The turret of our robot arm turns on its base behind a nitrile lip seal, and the lip needs something durable to run on. The turret is cast aluminium. Below its flat underside, which is the datum, it has a turned spigot 121.94 mm across and 8.5 mm long, with a 1.5 mm radius at its root. The seal is for a 130 mm shaft. It sits in the base, and its lip touches between 5 and 6.5 mm below the datum. The turret is lowered into the seal from above, without a view of the lip. Screw heads in the base stand up to 20.5 mm below the datum. Motion is 174 degrees each way at up to 0.25 m/s. There is polishing dust and hose water outside and grease inside, and nothing may leak behind your part either.

Aluminium would wear under a lip in polishing dust, so the spigot gets a ring of 420 stainless, turned from tube, hardened and plunge ground. It resists both the grit and the water.

The diameters follow from the neighbours: 130 mm outside, and a 122 mm bore that leaves 0.06 mm for retaining compound. The compound holds the ring and seals behind it, so no screws or O-ring are needed in a 4 mm wall.

The ring is 13 mm long. The first 8 mm are the cylinder, which covers the lip's place with 1.5 mm to spare. The last 5 mm taper in by 1.8 mm on the radius, about 20 degrees, so the lip is spread gently as the turret comes down. A 1.7 mm chamfer in the upper end of the bore clears the spigot's root radius, so the ring seats on the shoulder.

The model, in FreeCAD:

```python
"""J1 seal track."""

import math

import FreeCAD as App
import Part
from FreeCAD import Vector

FLOOR = Vector(0, 0, 0)  # origin of the ring: on its axis, level with the turret's underside; z runs down from there


def between(a, b, share):
    return tuple(p + (q - p) * share for p, q in zip(a, b))


J1_SEAL = (130, 150, 7)
TRACK = dict(wall=4, long=13, lead=(1.8, 5), root=1.5)  # hardened, ground rings under the J1 and J4 seals, bonded on their links, clear of the spigot's root radius


def track_profile(seal_sizes):
    """z runs from the link's shoulder to the long lead-in for the seal's lip."""
    out, bore, (drop, lead) = seal_sizes[0] / 2, seal_sizes[0] / 2 - TRACK["wall"], TRACK["lead"]
    return [(bore, 0, TRACK["root"] + 0.2), (out, 0, 0.3), (out, TRACK["long"] - lead, 0), (out - drop, TRACK["long"], 0), (bore, TRACK["long"], 0.3)]


def turned(profile):
    """A (radius, height) profile revolved about the z axis."""
    points = [Vector(r, 0, z) for r, z in profile]
    face = Part.Face(Part.makePolygon(points + points[:1]))
    return face.revolve(FLOOR, Vector(0, 0, 1), 360)


def chamfered(profile):
    """A (radius, z, chamfer) profile as plain corners."""
    out = []
    for before, (r, z, chamfer), after in zip(profile[-1:] + profile, profile, profile[1:] + profile[:1]):
        out += [between((r, z), other[:2], chamfer / math.dist((r, z), other[:2])) for other in (before, after)] if chamfer else [(r, z)]
    return out


profile = track_profile(J1_SEAL)

result = turned(chamfered(profile))
Part.show(result)
```
